- Keeps heating water inside open channels in the front face of a round metal vessel, under a flat cover plate.
- Datum: the vessel's axis. The face is flat from 50 to 113 mm diameter. The plate has a 51 mm opening for a window and no holes over the channels.
- The channels are 7 mm wide and 5 mm deep. They lie between 35.5 and 52.5 mm from the axis, and pass the screws at 39 mm radius.
- Four M6 screws, at 49 mm radius and 45° to the vertical, pull the plate down until it stands 1.5 mm off the face.
- Water: 5 to 40 °C, up to 2 bar. It may leak neither outward nor to the window.
- 120 a year; no press tools.

One full-face sheet seals the whole channel pattern, since the water never has to cross it. It needs only the 51 mm window opening and four 6.6 mm screw holes.

Cork suits this joint because it hardly spreads sideways when squeezed, so it does not bulge into the 7 mm channels. Sheet 2 mm thick is pressed to 1.5 mm, a squeeze of a quarter, which also takes up small errors in both faces.

The seal's width depends on what the channels leave. There are 10 mm of cork between them and the window opening, and 4 mm to the 113 mm rim. The narrowest land is 3.2 mm, between a channel and a screw hole, and it lies right beside the screw's pull. Sealing at 2 bar is still to be tested.

The sheet is laser cut, which needs no cutting die for 120 pieces a year.

CAD program (build123d, mm):

```python
"""Front gasket."""

from math import cos, radians, sin
from build123d import *

EDGE = 0.5
VESSEL_D = 114
BOLT_R = 49
FRONT_BORE = 51
GASKET_T = 2
SCREW_ANGLES = range(45, 360, 90)
SCREW_HOLE = 6.6
CUT = Mode.SUBTRACT


def polar(r, angle):
    return r * cos(radians(angle)), r * sin(radians(angle))


SCREWS = [polar(BOLT_R, a) for a in SCREW_ANGLES]
opening = FRONT_BORE

with BuildPart() as cork:
    with BuildSketch():
        Circle(VESSEL_D / 2 - EDGE)
        Circle(opening / 2, mode=CUT)
        with Locations(*SCREWS):
            Circle(SCREW_HOLE / 2, mode=CUT)
    extrude(amount=GASKET_T)  # as cut, before it is squeezed

result = cork.part
```
